The floor of a small robot arm's turntable lies on a bench without a cable hole, held against 19 N m of tipping by four M6 bolts from below at x ±53, y ±32 mm from the turning axis; they enter 8 to 13 mm, and the housing above leaves room for their ends. That 120 mm square housing, whose nose runs back to y 124, 32 mm wide with a 60 mm wide flange at its end, takes M5 screws at ±52.5 mm both ways and two 4 mm dowels at (-36, -52) and (36, 52), which line up a pinion shaft whose lower bearing, 4 x 9 x 4 with a 0.2 shim, sits at (0, 56). Five cables run from the axis in a nylon tray, 29.6 wide and 7.1 high, to a connector box at x -78 to -24, y 180 to 230, with M4 screws at (-72, 192) and (-30, 192), past a drive 2.5 mm above the bench that fills x ±30 from y 124 to 156 and x ±21 beyond; 50 a year. The tray's round end, 55.6 across, rises through the floor on the axis, and its three lugs, 10 wide and 2.6 thick, take M3 screws from below at (-20, -27.5), (33.8, -3.6) and (-25, 106).

With no hole in the bench, the cables must leave sideways under the plate. A 30 mm wide channel, milled 7.5 mm deep from below, takes the tray. It slants 24° off the middle and then turns straight back, which keeps it clear of the pinion's bearing. In a 9 mm plate this leaves a 1.5 mm roof and gives the M6 bolts up to nine millimetres of thread. Tipping forward loads a bolt with about 19 / (0.064 x 2) = 148 N.

The outline stops at y 123, just short of the drive, and a wing passes beside it to carry the connector box. Two 5 mm holes at y 206 let a cable tie draw the row of cables against the roof, so a tug stops there.

The plate is 6061, laser-cut, then faced, bored and tapped on the mill. The bearing's seat, 4.2 mm deep, and the dowel holes are machined from the top face, because their positions line up the shaft. Black anodising finishes it.

The model, in build123d:

```python
"""Base plate."""

from math import radians, tan
from build123d import *

class Sizes:
    """A named set of sizes, for pieces that come in several sizes."""

    def __init__(self, **sizes):
        self.__dict__.update(sizes)


def square_of(side, other=None):
    return [(i * side / 2, k * (other or side) / 2) for i, k in ((1, 1), (-1, 1), (-1, -1), (1, -1))]


DRILL_POINT = 140
EDGE = 0.5  # chamfer at the cable hole's lower mouth
LEAD = 0.3  # chamfer at the mouths of the dowel holes and the bearing's seat
TIGHT = {d: d - 0.02 for d in (2, 2.5, 3, 4, 8)}  # reamers for the end of a dowel that is pressed in
TABLE_SIDE = 120
TABLE_R = 4
BASE_T = 9
TABLE_BOLTS = square_of(105)
NOSE_END = 124
NOSE_FLANGE_W = 60
BENCH_HOLES = square_of(106, 64)
TABLE_DOWELS = [(-36, -52), (36, 52)]
TABLE_MODULE = 0.8
GEAR_TEETH = 126
PINION_TEETH = 14
PINION_Y = TABLE_MODULE * (GEAR_TEETH + PINION_TEETH) / 2
BEARING_684 = Sizes(d=4, od=9, b=4, land=5.6)
MESH_SHIM = 0.2
BEARING_RELIEF_D = 7
BASE_HOLE_D, CHANNEL_W, CHANNEL_H, CHANNEL_SLANT, CHANNEL_R, WING_FULL, WING_STEP, WING_END = 56, 30, 7.5, 24, 70, 162, 178, 212
DUCT_PLAY = 0.2
DUCT_ROOM_D = 58
LUG_W, LUG_L, LUG_TOP, HUB_LUG_R, KNEE_LUG = 10, 10, 2.8, 34, (-25, 106)
BOX_X = -51
BOX_W = 54
CHANNEL_KNEE = (BOX_X, -BOX_X / tan(radians(CHANNEL_SLANT)))
BOX_TIE_Y, TIE_HOLE_D, TIE_HOLES_APART, BOX_SCREW_Y, BOX_SCREWS_APART = 206, 5, 24.5, 192, 42
BOX_TIE_HOLES, BOX_SCREWS = ([(BOX_X + side * apart / 2, y) for side in (-1, 1)] for apart, y in ((TIE_HOLES_APART, BOX_TIE_Y), (BOX_SCREWS_APART, BOX_SCREW_Y)))
DOWN, UP = (Align.CENTER, Align.CENTER, Align.MAX), (Align.CENTER, Align.CENTER, Align.MIN)


def top(z, x=0.0, y=0.0):
    """A face that looks up; holes go down from it."""
    return Pos(x, y, z)


def underside(z, spots):
    """Places on a face that looks down."""
    return [Pos(x, y, z) * Rot(180, 0, 0) for x, y in spots]


def sink(d, depth, lead=0.0):
    """A flat-bottomed bore, with a lead-in."""
    Cylinder(d / 2, depth, align=DOWN, mode=Mode.SUBTRACT)
    if lead:
        Cone(d / 2, d / 2 + lead, lead, align=DOWN, mode=Mode.SUBTRACT)


def drill_tip(d):
    return d / 2 / tan(radians(DRILL_POINT / 2))


def drilled(d, depth):
    sink(d, depth)
    with Locations((0, 0, -depth)):
        Cone(0, d / 2, drill_tip(d), align=DOWN, mode=Mode.SUBTRACT)


def reamed(d, pin_in):
    """A blind dowel hole for a pin that goes in so far."""
    drilled(round(d - 0.2, 1), pin_in + 1.5)
    sink(d, pin_in + 0.5, LEAD)


def base_outline():
    """The housing's square and nose, and a wing that passes the drive and carries the connector box."""
    half, nose, end, near, far = TABLE_SIDE / 2, NOSE_FLANGE_W / 2, NOSE_END - 1, BOX_X + BOX_W / 2, BOX_X - BOX_W / 2
    with BuildSketch() as outline:
        Polygon((-half, -half), (half, -half), (half, half), (nose, half), (nose, end), (-nose - 1, end), (-nose - 1, WING_STEP), (near, WING_STEP), (near, WING_END), (far, WING_END),
                (far, WING_FULL), (-half, half), align=None)
        fillet([v for v in outline.vertices() if v.Y < WING_END - 1 and abs(v.X + nose + 1) > 0.01], TABLE_R)
    return outline.sketch


def channel_outline(width):
    with BuildSketch() as channel:
        with BuildLine():
            FilletPolyline((0, 0), CHANNEL_KNEE, (BOX_X, WING_END), radius=CHANNEL_R)
            offset(amount=width / 2)
        make_face()
    return channel.sketch


LUGS = [*[Rot(0, 0, 90 + CHANNEL_SLANT + turn) * Pos(HUB_LUG_R, 0) for turn in (120, 240)], Pos(*KNEE_LUG) * Rot(0, 0, CHANNEL_SLANT)]
DUCT_SCREWS = [(lug.position.X, lug.position.Y) for lug in LUGS]


def lug_outlines(width):
    with BuildSketch() as lugs:
        with Locations(*[lug * Pos(-LUG_L / 2, 0) for lug in LUGS]):
            SlotCenterToCenter(LUG_L, width)
    return lugs.sketch


b = BEARING_684
with BuildPart() as plate:
    extrude(base_outline(), BASE_T)
    extrude(channel_outline(CHANNEL_W), CHANNEL_H, dir=(0, 0, 1), mode=Mode.SUBTRACT)
    extrude(lug_outlines(LUG_W + 2 * DUCT_PLAY), LUG_TOP, mode=Mode.SUBTRACT)
    Cylinder(DUCT_ROOM_D / 2, CHANNEL_H, align=UP, mode=Mode.SUBTRACT)
    with Locations(*underside(CHANNEL_H, [(0, 0)])):
        sink(BASE_HOLE_D, BASE_T - CHANNEL_H, EDGE)
    with Locations(top(BASE_T)):
        for spots, d in ((BENCH_HOLES, 6), (TABLE_BOLTS, 5), (BOX_SCREWS, 4), (DUCT_SCREWS, 3), (BOX_TIE_HOLES, TIE_HOLE_D)):
            with Locations(*spots):
                sink(d, BASE_T)
        with Locations(*TABLE_DOWELS):
            reamed(TIGHT[4], 5)
        with Locations((0, PINION_Y)):
            sink(b.od, b.b + MESH_SHIM, LEAD)
            sink(BEARING_RELIEF_D, b.b + 0.5)

result = plate.part
```
